This cover closes the underside of a robot's moxa head and carries its burner cup. Datum: tool axis, z = 0 at the tool face, x toward the burner.

- Above: a plate, underside z = -8, from x = -38, 90 mm wide, ending in a 136 mm round about x = 125, with lugs to y = ±72. M3 threads at (-22, ±33) and (83, ±61).
- Below: the cup's rim at z = -35.8.
- About x = 125: the cup's tabs pass at radius 55, its keys at 61 to 64, 2.1 wide, at 70, 180 and 300 degrees. A lock ring, 128.5 x 2, underside z = -33, carries the 0.4 kg cup and turns 14 degrees. Its 6 x 3 knob stem leaves sideways at -85 degrees. A spring pulls 11 N at radius 62.2, -8 degrees, z = -25.
- A camera, 16 x 48, looks down at x = -19; its ears, underside z = -27, take 2.2 mm tapping screws at (-6, ±14). Two lamps shine sideways at x = 93, z = -29, through lenses of 23.9 x 3.4.

Electronics and fire are close. 1,500 a year.

One moulding can give the walls, floor, bosses and windows together, and 1,500 a year repay the tool. Fire is near, so it is flame-retardant polycarbonate.

The shell is 2 mm thick with 1 degree of draft and follows the plate's outline. Its floor ends at z = -35, 0.8 mm above the cup.

- The 112 mm eye passes the tabs with 0.9 mm to spare. Three slots, 2.5 mm wide with flared mouths, catch the keys.
- The lock ring slides on the floor. Six low pads centre it with 0.25 mm of play, and a slot in the side lets the knob's stem travel and stops it at both ends.
- A post on the floor holds the spring.
- Four deep wells take the M3 screws up to a 2 mm web under the plate. Their 4.3 mm holes take metal sleeves, so the screws don't squeeze the plastic.
- The sides have 32 vents of 2 mm beside the electronics, and a slot for each lamp.

The wall's temperature near the burner is to be tested.

The model, in CadQuery:

```python
"""Head cover."""

import math
import cadquery as cq


def polar(radius, angle):
    return radius * math.cos(math.radians(angle)), radius * math.sin(math.radians(angle))


HEAD_X, HEAD_R = 125, 68
PLATE_T, PLATE_BACK, PLATE_W, PLATE_CORNER = 8, -38, 90, 18
LUG_X, LUG_Y = (72, 113), 72
SHELL, DRAFT = 2, 1
SHELL_ROUND = SHELL / 2  # the inside corner between floor and walls
COVER_BOTTOM, COVER_EYE = -35, 56
COVER_SCREWS = [(x, side * y) for x, y in ((-22, 33), (83, 61)) for side in (1, -1)]
VENTS = [(x + 6.6 * k, z) for x, z in ((18, -14.5), (13, -20.5)) for k in range(8)]
VENT_D, LENS, LENS_AT = 2, (24, 3.5), (93, -29)
DOME_WELL = 6.2
BOSS_SLEEVE = (4.2, 6, 0.5)
SLEEVE_PLAY = 0.1
KEY_ANGLES = (70, 180, 300)
KEY_R = 61
KEY_W = 2
KEY_FLARE = 0.8
LOCK_T = 2
LOCK_R = 64.5
LOCK_TURN = 14
KNOB_ANGLE = -85
STEM = (6, 3)
GUIDES, GUIDE_ARC, GUIDE_H = 6, 6, 2.5  # pads on the floor centre the ring and keep it off the fillet at the wall; the first stops the knob's stem
ANCHOR_D = 4
COVER_ANCHOR = (62.2, -8)
CAMERA_X, CAMERA, CAMERA_SCREWS, CAMERA_Z = -19, (16, 48, 14), [(-6, 14), (-6, -14)], -27


def cone(low_d, high_d, low, high, places):
    """A cone at each (x, y) of places."""
    tool = cq.Solid.makeCone(low_d / 2, high_d / 2, high - low, cq.Vector(0, 0, low))
    return cq.Workplane("XY").pushPoints(places).eachpoint(lambda loc: tool.moved(loc))


def lean(height, angle=DRAFT):
    return height * math.tan(math.radians(angle))


FLOOR_TOP = COVER_BOTTOM + SHELL
LOCK_TOP = FLOOR_TOP + LOCK_T


def around_burner(body, angle):
    return body.rotate((0, 0, 0), (0, 0, 1), angle).translate((HEAD_X, 0, 0))


def head_outline(inset, z):
    """The wire of the head's outline at height z."""
    w, (near, far) = PLATE_W / 2, LUG_X
    half = [(PLATE_BACK, w, PLATE_CORNER), (near, w, 7), (near, LUG_Y, 6), (far, LUG_Y, 5), (far + 10, LUG_Y - 10, 0)]
    corners = half + [(x, -y, r) for x, y, r in half[::-1]]
    plate = cq.Workplane("XY").polyline([(x, y) for x, y, r in corners]).close().extrude(-1)
    for x, y, r in corners:
        if r:
            plate = plate.edges(cq.selectors.NearestToPointSelector((x, y, -0.5))).fillet(r)
    plate = (
        plate.union(cq.Workplane("XY", origin=(HEAD_X, 0, 0)).circle(HEAD_R).extrude(-1))
        .edges("|Z")
        .filter(lambda e: abs(math.hypot(e.Center().x - HEAD_X, e.Center().y) - HEAD_R) < 0.01 and abs(e.Center().y) > w)
        .fillet(4)
    )
    wire = plate.faces(">Z").val().outerWire()
    return wire.offset2D(-inset)[0].moved(cq.Location((0, 0, z)))


def cover_body(wall=0):
    top, bottom = 0.3 + wall, 0.3 + wall + lean(-PLATE_T - COVER_BOTTOM)
    body = cq.Solid.makeLoft([head_outline(top, -PLATE_T), head_outline(bottom, COVER_BOTTOM + wall)], True)
    return cq.Workplane(obj=body).faces("<Z").edges().fillet(SHELL_ROUND if wall else 2)


def knob_slot():
    """The slot's two ends in x, from the burner's axis: they stop the knob's stem."""
    edge = lambda radius, angle, side: polar(math.sqrt(radius**2 - STEM[0] ** 2 / 4), angle)[0] + polar(side * STEM[0] / 2, angle + 90)[0]
    return edge(LOCK_R, KNOB_ANGLE, -1) - 0.05, edge(HEAD_R - 0.7, KNOB_ANGLE + LOCK_TURN, 1) + 0.05


cover = cover_body().cut(cover_body(SHELL))

ring_guide = (
    cq.Workplane("XZ")
    .polyline([
        (LOCK_R, FLOOR_TOP - 0.5),
        (LOCK_R + 1.7, FLOOR_TOP - 0.5),
        (LOCK_R + 1.7, FLOOR_TOP + GUIDE_H),
        (LOCK_R, FLOOR_TOP + GUIDE_H),
    ])
    .close()
    .revolve(GUIDE_ARC, (0, 0, 0), (0, 1, 0))
)
for k in range(GUIDES):
    cover = cover.union(around_burner(ring_guide, KNOB_ANGLE - GUIDE_ARC + 360 * k / GUIDES))

# screw bosses
anchor_x, anchor_y = polar(*COVER_ANCHOR)
cover = (
    cover.union(cone(DOME_WELL + 4, DOME_WELL + 3.2, FLOOR_TOP - 1, -PLATE_T, COVER_SCREWS))
    .union(cone(5, 4.6, FLOOR_TOP - 1, CAMERA_Z, CAMERA_SCREWS))
    .union(cone(ANCHOR_D + 0.14, ANCHOR_D - 0.36, FLOOR_TOP - 1, -PLATE_T - 0.3, [(HEAD_X + anchor_x, anchor_y)]))  # the bracket plate keeps the spring's hook on it
)

# The hollow of a boss that is screwed from its open end; it narrows toward its top.
well_top = -PLATE_T - SHELL
cover = (
    cover.cut(cone(DOME_WELL + 2 * lean(well_top - COVER_BOTTOM, 0.6), DOME_WELL, COVER_BOTTOM, well_top, COVER_SCREWS))
    .cut(
        cq.Workplane("XY", origin=(0, 0, -PLATE_T))
        .pushPoints(COVER_SCREWS)
        .circle((BOSS_SLEEVE[0] + SLEEVE_PLAY) / 2)
        .extrude(-SHELL)
    )
    .cut(cone(1.65, 1.8, FLOOR_TOP - 0.5, CAMERA_Z, CAMERA_SCREWS))
)

# floor windows
cover = (
    cover.cut(cq.Workplane("XY", origin=(HEAD_X, 0, COVER_BOTTOM)).circle(COVER_EYE).extrude(SHELL))
    .cut(cone(2 * (COVER_EYE + KEY_FLARE), 2 * COVER_EYE, COVER_BOTTOM, COVER_BOTTOM + KEY_FLARE, [(HEAD_X, 0)]))
    .cut(
        cq.Workplane("XY", origin=(CAMERA_X, 0, COVER_BOTTOM))
        .rect(CAMERA[0] - 4, CAMERA[1] - 4)
        .extrude(SHELL)
        .edges("|Z")
        .fillet(4)
    )
)
key_plane = cq.Workplane("XY", origin=(KEY_R + 1.5, 0, COVER_BOTTOM))
key_slot = key_plane.rect(3.6, KEY_W + 0.5).extrude(SHELL)
key_flare = key_plane.rect(3.6 + 2 * KEY_FLARE, KEY_W + 0.5 + 2 * KEY_FLARE).extrude(KEY_FLARE, taper=45)
for angle in KEY_ANGLES:
    cover = cover.cut(around_burner(key_slot, angle)).cut(around_burner(key_flare, angle))

# Vents and lens slot of each side of the cover; the near side also has the knob's slot.
for side in (1, -1):
    vents = (
        cq.Workplane("XZ", origin=(0, side * (PLATE_W / 2 - 1), 0))
        .pushPoints(VENTS)
        .circle(VENT_D / 2)
        .extrude(2.2, both=True)
    )
    lens = (
        cq.Workplane("XZ", origin=(0, side * (LUG_Y - 1), 0))
        .pushPoints([LENS_AT])
        .slot2D(*LENS)
        .extrude(2.2, both=True)
    )
    cover = cover.cut(vents).cut(lens)

left, right = knob_slot()
cover = cover.cut(
    cq.Workplane("XY", origin=(HEAD_X + (left + right) / 2, -HEAD_R + 3, LOCK_TOP + STEM[1] / 2))
    .box(right - left, 10, STEM[1] + 0.6)
)

result = cover
```
